On a thumb piano, 21 hardened steel tines cross a wooden bridge and need a hard, smooth line to ring from. This part is that line.

It lies in a half-round groove of R1.5, 1.5 mm deep, along the top of a beech bridge 132 mm long. The tines are 4 mm wide on 6 mm centres, the outermost 60 mm from the middle. Each presses down with about 23 N, and nothing else holds the part. Now and then a tine is tapped lengthwise over it to tune the note.

Sweaty fingers come near it, and its ends are within reach of the palms, so nothing may stick out or scratch. Quantity: 20,000 a year.

The groove calls for a round bar of Ø3, a stock wire size, so no turning or grinding is needed. Half of it stands above the wood and gives every tine a narrow contact at the same height.

I choose stainless steel 304. It resists sweat without plating, which the tines would wear through as they are tapped along it.

Length is 131 mm, so each end stays 0.5 mm inside the bridge. That still leaves 3.5 mm beyond the outermost tine's edge. The wire is straightened, cut and tumbled, and the ends have a 0.3 mm chamfer so that no burr is left for the palms.

It needs no fixing: the tines press it into the groove with about 480 N.

CAD program (CadQuery, mm):

```python
"""Rod."""

import cadquery as cq

ROD_D, ROD_L, ROD_CHAMFER = 3, 131, 0.3

result = (
    cq.Workplane("YZ")
    .circle(ROD_D / 2)
    .extrude(ROD_L / 2, both=True)
    .faces("<X or >X")
    .edges()
    .chamfer(ROD_CHAMFER)
)
```
